Under each wing of a small aircraft is a pocket with a sprung catch inside. Design the lid that keeps the catch in and guides its button.

Datum is the pocket's centre in plan. The pocket is 13.6 mm long and 2.1 wide, with a 5.6 mm spring bore in its middle. The catch is a 1.5 mm thick plate, 13 mm wide at its shoulders; below them a button 7 mm wide comes out through the lid and travels 2 mm. The shoulders need their stop about 2.5 mm above the wing's skin, and the lid should lie within that depth.

Round the pocket the printed nylon wing is solid over an area 34 mm long and 15 wide. The spring pushes on the lid with up to 4 N when the wing is off its pin. The catch must come out for cleaning; rain and grit get in. 20 a year.

The lid is a small wearing guide, so I make it from 1.5 mm stainless 304, cut by laser and tumbled. That fits inside the 2.5 mm depth and gives the button a hard edge to slide on.

The opening is 2.1 x 7.6 mm, 0.3 mm larger than the button on every side. That guides it without jamming on a little grit. The 13 mm shoulders overlap the opening by 2.7 mm at each end, so the catch can't fall out.

The outline is 10 x 30 mm with 1 mm corners, inside the solid area. Two 2.4 mm holes, 11 mm either side of the centre, take 2.2 mm thread-forming screws. There the screws have about 3 mm of nylon between them and the pocket. With only 4 N to hold, two are plenty, and the catch comes out from below for cleaning.

The model, in build123d:

```python
"""Catch cover. It keeps plate and spring in the wing, and guides the button"""

from build123d import *

CATCH_T = 1.5
CATCH_PLAY = 0.3
BUTTON_WIDTH = 7
CATCH_COVER = (10, 30, 1.5)
CATCH_SCREWS = (-11, 11)

with BuildPart() as p:
    with BuildSketch():
        RectangleRounded(*CATCH_COVER[:2], 1)
        Rectangle(CATCH_T + 2 * CATCH_PLAY, BUTTON_WIDTH + 2 * CATCH_PLAY, mode=Mode.SUBTRACT)
        with Locations(*[(0, y) for y in CATCH_SCREWS]):
            Circle(1.2, mode=Mode.SUBTRACT)
    extrude(amount=CATCH_COVER[2])

result = p.part
```
